After a motor change, the elbow of a painting robot must be set to a known angle again. This small part is the fixed mark on the upper arm. A block on the forearm comes round and stands beside it.

- Seat: a cast barrel of 146 mm radius with an M5 thread, the datum. A 3 mm pin is pressed in 7.5 mm away round the barrel and stands 5 mm out, parallel to the screw.
- The block is 22 mm wide round the barrel. Its near face passes 15 mm from the datum along the joint's axis, and the two must not touch.
- The mark must return to the same place after removal.
- No load but a knock from a tool; overspray and solvent wiping.
- Yearly need: 400.

One screw would let the mark turn, so a reamed 3 mm hole fits over the pin. The screw passes through a 5.5 mm hole in the middle.

That pin alone would not bring the mark back to the same place. The screw has 0.25 mm of play all round, 7.5 mm from the pin, so the plate could turn 1.9° each way. Its edges beside the block would then shift by 0.3 mm, and the elbow would be set 0.1° wrong. So a milled slot, 3.04 mm wide and 4 mm long round the barrel, fits over a second 3 mm pin on the other side of the screw. Its play of 0.02 mm each way, 16 mm from the first pin, lets those edges shift by only 0.01 mm. The slot lies 8.5 mm from the screw, because at 7.5 mm the plate could go back turned end for end. It would still fit face down, which would reverse any skew of its edges to the pins, so the laser also etches OUT on the outer face (not drawn). The barrel's designer is asked for the second pin, pressed in 8.5 mm from the screw and standing 5 mm out, parallel to the first.

The plate is 24 mm long round the barrel, 1 mm more than the block at each end. Equal steps on both sides show that the two are in line. Along the axis it is 18 mm wide, which leaves 6 mm to the passing block. At 5 mm thick it ends flush with the pins.

Aluminium 5052 plate withstands the solvent without paint, which would blur the edges that are read. The laser cuts the outline, with R2 corners, and the screw hole. Then the pin hole is reamed and the slot milled.

The part in build123d (millimetres):

```python
"""Zero plate."""

import math
from types import SimpleNamespace
from typing import NamedTuple
from build123d import *

INNER_ARM = 1400
ARM_TOP = Pos(0, INNER_ARM, 0)
EDGE = 0.5  # here only how far a hole's cutter starts above the face; this plate's edges are left square
DRILL_POINT = 118
PITCH = {3: 0.5, 4: 0.7, 5: 0.8, 6: 1, 8: 1.25, 10: 1.5, 12: 1.75, 14: 2, 16: 2, 20: 1.5, 25: 1.5, 32: 1.5}  # from M20: conduit threads, EN 60423
CLEAR = {3: 3.4, 4: 4.5, 5: 5.5, 6: 6.6, 8: 9, 10: 11, 12: 13.5, 14: 15.5, 20: 24}
SPACER = 12  # across the steel ring round each cover screw, which sets the gap for a cover's gasket; not used on this plate


class Holes(NamedTuple):
    """A pattern of holes. They go in along -z of `at`."""

    at: Location
    points: list
    d: float
    depth: float
    kind: str = "drill"  # drill, tap, ream, or bore with a flat floor
    through: bool = True
    counterbore: tuple = ()  # diameter, depth
    countersink: float = 0

    def places(self, lift=0):
        return [self.at * Pos(x, y, lift) for x, y in self.points]

    def cutter(self):
        r = self.d / 2
        core, beyond = {"drill": (r, 0), "bore": (0, 0), "ream": (r - (0.04 if self.d < 13 else 0.2), 0.6), "tap": (r - PITCH.get(self.d, 0) / 2, 3 * PITCH.get(self.d, 0))}[self.kind]
        side = [(r, EDGE)]
        if self.counterbore:
            wide, deep = self.counterbore
            side = [(wide / 2, EDGE), (wide / 2, -deep), (r, -deep)]
        if self.countersink:
            side = [(self.countersink / 2 + EDGE, EDGE), (r, r - self.countersink / 2)]
        side.append((r, -self.depth))
        if beyond and not self.through:
            side += [(core, -self.depth), (core, -self.depth - beyond)]
        tip = side[-1][1] - (0 if self.through else core / tan(DRILL_POINT / 2))
        return Solid.revolve(half_section([(0, EDGE), *side, (0, tip)], 0), 360, Axis.Z)


def tan(angle):
    return math.tan(math.radians(angle))


def up(z):
    return Pos(0, 0, z)


def turn(angle):
    return Rot(0, 0, angle)


def radial(r, z, angle=0):
    """A place on a cylinder: z points outward, x against the axis."""
    return turn(angle) * Pos(r, 0, z) * Rot(0, 90, 0)


CENTRE = [(0, 0)]


def tapped(at, points, d, depth, through=False, countersink=0):
    return Holes(at, points, d, depth, "tap", through, countersink=countersink)


def reamed(at, points, d, depth, through=False):
    return Holes(at, points, d, depth, "ream", through)


def broken(profile, edge=EDGE, beyond=0, but=None):
    """A half section (r, z), counterclockwise, with its square outside corners chamfered."""
    points = []
    for a, b, c in zip(profile[-1:] + profile, profile, profile[1:] + profile[:1]):
        into, out = Vector(b) - Vector(a), Vector(c) - Vector(b)
        if edge and beyond < b[0] != but and min(into.length, out.length) >= 1.9 * edge and into.normalized().cross(out.normalized()).Z > 0.999:
            points += [tuple(Vector(b) - into.normalized() * edge)[:2], tuple(Vector(b) + out.normalized() * edge)[:2]]
        else:
            points.append(b)
    return points


def half_section(profile, edge=EDGE):
    return Face(Wire.make_polygon([(r, 0, z) for r, z in broken(profile, edge)]))


def machine(*features):
    """Cuts seats, keyseats and holes into the piece that is being built."""
    for feature in features:
        cutter = feature.cutter()
        add([cutter.moved(at) for at in feature.places()], mode=Mode.SUBTRACT)


ARM_SHAPE = SimpleNamespace(root=221, low=165, top=136, blend=260, outer=-135, inner=-5, parting=-70, edge=30, wall=11, deck=24, elbow_rim=147)
ZERO_SCREW = tapped(ARM_TOP * radial(ARM_SHAPE.elbow_rim - 1, 34, 178), CENTRE, 5, 9)
ZERO_PIN = reamed(ZERO_SCREW.at, [(0, 7.5)], 3, 5.5)


def flat(shape, thick, screws, window=None):
    """A cover or, with a window, its gasket, whose holes take the spacers."""
    with BuildPart() as plate:
        with BuildSketch():
            add(shape)
            if window:
                add(window, mode=Mode.SUBTRACT)
            with Locations(*screws.points):
                Circle((SPACER + 0.5 if window else CLEAR[screws.d]) / 2, mode=Mode.SUBTRACT)
        extrude(amount=thick)
    return plate.part


def oblong(length, width, corner):
    with BuildSketch() as shape:
        RectangleRounded(length, width, corner)
    return shape.sketch


ZERO_PLATE = (18, 24, 5)
ZERO_PLATE_PIN = reamed(up(ZERO_PLATE[2]), ZERO_PIN.points, ZERO_PIN.d, ZERO_PLATE[2], True)
ZERO_PLATE_SLOT = SimpleNamespace(y=-8.5, long=4, wide=3.04)  # over the second pin, it sets the plate's angle; farther out than the first, so that the plate can't go back turned end for end

with BuildPart() as plate:
    add(flat(oblong(*ZERO_PLATE[:2], 2), ZERO_PLATE[2], ZERO_SCREW))
    machine(ZERO_PLATE_PIN)
    with BuildSketch():
        with Locations((0, ZERO_PLATE_SLOT.y)):
            SlotOverall(ZERO_PLATE_SLOT.long, ZERO_PLATE_SLOT.wide, rotation=90)
    extrude(amount=ZERO_PLATE[2] + 1, both=True, mode=Mode.SUBTRACT)

result = plate.part
```
